The large servo motors of our robot end in a flat face that gets knocked by tools and passing trolleys. One of them stands upright, so people also put things on it. Design a lid that protects this face.

The face is 130 mm square. It has six M5 threads, 11 mm deep, at these places from its centre: (±56, +30) and (±56, −30) on the two sides, and (0, ±56). The lid must not stand out beyond the 130 mm square, because a cable duct runs up one side. The motor's own mounting screws, four M8 on a 145 mm circle, are reached down an open channel at each corner of the face, and are tightened before the lid goes on. The surroundings are dry but full of cement dust, and the lid is in plain view. There are two such motors in each robot, so 800 lids a year.

The face is flat and closed, so a flat plate does the job. I take 6.35 mm aluminium 6061-T6, a stock thickness, which shrugs off a dropped spanner and adds little weight.

Its outline fills the 130 mm square, with the corners cut off by 28 mm and rounded to 4 mm, so no sharp point is left to catch a sleeve. The six 5.5 mm holes match the threads. Their edges stay at least 6 mm inside the rim. An M5 × 16 button screw reaches 9.6 mm into the 11 mm thread, so it clamps before it bottoms.

Laser cutting makes outline and holes in one pass, without tooling, and the plate needs no bend and no machining. Tumbling takes off the burr, and paint finishes it. The price of the shape is that the lid partly covers the motor's screws and has to come off first when a motor is changed.

The part in OpenSCAD (millimetres):

```openscad
// Motor lid.

$fn = 96;

CLEARANCE = 5.5;  // M5, ISO 273, medium
MOTOR_SQUARE = 130;
LID_T = 6.35;
LID_CORNER = 28;
LID_RADIUS = 4;
LID_BOLTS = [for (p = [[56, 30], [-56, 30], [0, 56]], a = [-1, 1]) a * p];
eps = 0.01;

module octagon(across, corner, radius) {
    a = across / 2;
    b = across / 2 - corner;
    offset(r = radius)
        offset(delta = -radius)
            polygon([[a, -b], [a, b], [b, a], [-b, a], [-a, b], [-a, -b], [-b, -a], [b, -a]]);
}

difference() {
    linear_extrude(height = LID_T)
        octagon(MOTOR_SQUARE, LID_CORNER, LID_RADIUS);
    for (p = LID_BOLTS)
        translate([p[0], p[1], -eps])
            cylinder(d = CLEARANCE, h = LID_T + 2 * eps);
}
```
